The controller case of a marking machine is folded from 1.2 mm steel and stands on four screwed-in rubber feet, whose load would dent the thin floor; a reinforcement inside each corner must lead it into the side wall. The foot's M4 stud comes up through the floor 12.8 mm from the inner face of the side wall and 12.8 mm from that of the end wall, and needs a fixed thread, as nobody can hold a nut there later. The case's folds have an inside radius of 1.2 mm. Each foot may see 90 N. With four to a machine, that makes 1,200 a year.

An L of 2 mm DC01 lies on the floor and against the side wall, with legs of 26 mm, and is welded to the case. The floor leg carries the foot and the upright leg hands the load to the wall.

The foot pushes 10.8 mm from the upright leg's face: 90 × 10.8 = 970 N mm. On a section 23 × 2 mm that is 970 / 15.3 = 63 MPa, well below the steel's yield, without counting the floor's help.

The 23 mm width is centred on the stud, so the edge stays 1.3 mm off the end wall and just clears the radius of its fold. The angle's own bend has a 4 mm outside radius, which clears the fold along the side wall.

A 5.4 mm hole takes a self-clinching M4 nut, pressed in before welding and masked for the powder coat. One laser-cut blank and one fold make the piece, and the same angle fits all four corners.

The part in CadQuery (millimetres):

```python
"""Corner angle. x runs in from the case's side wall, z up from its floor."""

import cadquery as cq

SHEET = 1.2
FOOT_IN, CORNER_W, CORNER_LEG = 14, 23, 26  # an angle in each corner carries the foot into the wall
BRACKET_T = 2
CLINCH = {3: (4.2, 6.3, 1.5), 4: (5.4, 7.9, 2)}  # shank, body, height

angle = (
    cq.Workplane("XZ", origin=(0, CORNER_W / 2, 0))
    .polyline(
        [
            (0, CORNER_LEG),
            (0, 0),
            (CORNER_LEG, 0),
            (CORNER_LEG, BRACKET_T),
            (BRACKET_T, BRACKET_T),
            (BRACKET_T, CORNER_LEG),
        ]
    )
    .close()
    .extrude(CORNER_W)
    .edges("|Y and <X and <Z")
    .fillet(2 * BRACKET_T)
    .edges(cq.selectors.NearestToPointSelector((BRACKET_T, 0, BRACKET_T)))
    .fillet(BRACKET_T)
    .faces("<Z")
    .workplane(origin=(FOOT_IN - SHEET, 0, 0))
    .hole(CLINCH[4][0])
)

result = angle
```
